A gait trainer's hip arm is carried by a carriage that slides sideways on two guide rods. This is the carriage's outboard plate; 200 are needed a year.

Datum: midway between the rods, in their common plane.
- Rods: 16 mm, at 136 mm above and below. On each, a flanged bushing stands on the plate's inboard face: flange 48 mm, four M4 screws on a 38 mm circle.
- A fixed plate lies 28 mm behind the rods' plane.
- Drive nut: axis 77 mm up, body 24 mm across and 15 mm long, flange on the inboard face, two M5 screws 17 mm above and below its axis. They come from outboard.
- Arm beam: lies 31 mm ahead of the rods, held by M8 screws 33 and 73 mm below the datum. It brings up to 170 N m of pitching moment.
- A hand knob with an M8 × 36 stud must lock the plate to the lower rod from below.

The plate joins two bushings, a nut and a beam, and their faces must be square to each other. It is milled from 6061 flat bar, 15 mm thick, the length of the nut's body.

It reaches 26 mm behind the rods, which backs the whole 48 mm bushing flange and leaves 2 mm to the fixed plate. Its ends stand 27 mm beyond the rod axes for the same reason. The rod holes are 17 mm, so only the bushings guide.

The beam's M8 threads go 16 mm into the front edge, with 3.5 mm of metal on either side. At 170 N m over their 40 mm spacing each screw carries about 4.3 kN, or 116 MPa.

The nut has a close 24 mm seat, so its two M5 screws only hold it in and keep it from turning. The knob's thread runs up from the lower edge into the rod's hole, where the stud presses on the rod.

CAD program (FreeCAD, mm):

```python
"""Outer carriage plate. x = 0 is the fixed plate's face, 28 mm behind the brief's datum; x points forward, z up from the datum's height, and y runs through the thickness."""

import math
import FreeCAD as App
import Part
from FreeCAD import Vector

FRAME_ABOVE = 68
PLATE = 15
GUIDE_D = 16
GUIDE_X = 28
GUIDE_Z = 136
WIDTH_Z = 77
NUT_D = 24
NUT_SCREW = 17
CARRIAGE_X, CARRIAGE_H = (2, 59), 326
BUSHING_PCD = 38
BEAM_SCREWS = (-5, 35)
PITCH = {3: 0.5, 4: 0.7, 5: 0.8, 6: 1, 8: 1.25, 10: 1.5, 12: 1.75, 14: 2}
TAP_DRILL = {3: 2.5, 4: 3.3, 5: 4.2, 6: 5, 8: 6.8, 10: 8.5, 12: 10.2, 14: 12}
CLEAR = {3: 3.4, 4: 4.5, 5: 5.5, 6: 6.6, 8: 9, 10: 11, 14: 14.5}
LEAD_IN = 0.5
ROD_WAY = GUIDE_D + 1
X, Y, Z = Vector(1, 0, 0), Vector(0, 1, 0), Vector(0, 0, 1)


def circle_of(pcd, count=4, start=45):
    turns = [math.radians(start + 360 * k / count) for k in range(count)]
    return [(pcd / 2 * math.cos(t), pcd / 2 * math.sin(t)) for t in turns]


def outline(corners):
    """A face in the XZ plane inside square corners (x, z, radius), taken in order."""
    turns = []
    for before, (x, z, radius), after in zip(corners[-1:] + corners[:-1], corners, corners[1:] + corners[:1]):
        here = Vector(x, 0, z)
        a = (here - Vector(before[0], 0, before[1])).normalize()
        b = (Vector(after[0], 0, after[1]) - here).normalize()
        start, end = here - a * radius, here + b * radius
        middle = here + (b - a) * (radius * (1 - math.sqrt(0.5)))
        turns.append((start, middle, end))
    edges = []
    for (start, middle, end), (following, *_) in zip(turns, turns[1:] + turns[:1]):
        edges.append(Part.Arc(start, middle, end).toShape())
        edges.append(Part.LineSegment(end, following).toShape())
    return Part.Face(Part.Wire(edges))


def rectangle(x0, x1, z0, z1, *radii):
    """Corners of a rectangle, from the lower left, with one radius for each."""
    return [(x0, z0, radii[0]), (x1, z0, radii[1]), (x1, z1, radii[2]), (x0, z1, radii[3])]


def drill(shape, points, way, d, depth):
    """Holes from points on a face, with way pointing into the work."""
    return shape.cut([Part.makeCylinder(d / 2, depth, point, way) for point in points])


def countersink(shape, points, way, d, wide):
    return shape.cut([Part.makeCone(wide / 2, d / 2, (wide - d) / 2, point, way) for point in points])


def seat(shape, points, way, d, depth):
    """A bore that fits, with its lead-in."""
    shape = drill(shape, points, way, d, depth)
    return countersink(shape, points, way, d, d + 2 * LEAD_IN)


def tap(shape, points, way, d, depth):
    """A blind thread, drilled three pitches deeper."""
    shape = drill(shape, points, way, d, depth)
    return drill(shape, points, way, TAP_DRILL[d], depth + 3 * PITCH[d])


GUIDE_HEIGHTS = (-GUIDE_Z, GUIDE_Z)

part = outline(rectangle(*CARRIAGE_X, -CARRIAGE_H / 2, CARRIAGE_H / 2, 3, 12, 12, 3)).extrude(Y * PLATE)
for z in GUIDE_HEIGHTS:
    part = drill(part, [Vector(GUIDE_X, 0, z)], Y, ROD_WAY, PLATE)
    part = drill(part, [Vector(GUIDE_X + a, 0, z + b) for a, b in circle_of(BUSHING_PCD)], Y, 4, PLATE)
part = tap(part, [Vector(CARRIAGE_X[1], PLATE / 2, z - FRAME_ABOVE) for z in BEAM_SCREWS], -X, 8, 16)
part = seat(part, [Vector(GUIDE_X, 0, WIDTH_Z)], Y, NUT_D, PLATE)
part = drill(part, [Vector(GUIDE_X, 0, WIDTH_Z + s * NUT_SCREW) for s in (-1, 1)], Y, CLEAR[5], PLATE)
part = drill(part, [Vector(GUIDE_X, PLATE / 2, -CARRIAGE_H / 2)], Z, 8, CARRIAGE_H / 2 - GUIDE_Z)  # the ball knob's lock screw

result = part
Part.show(result)
```
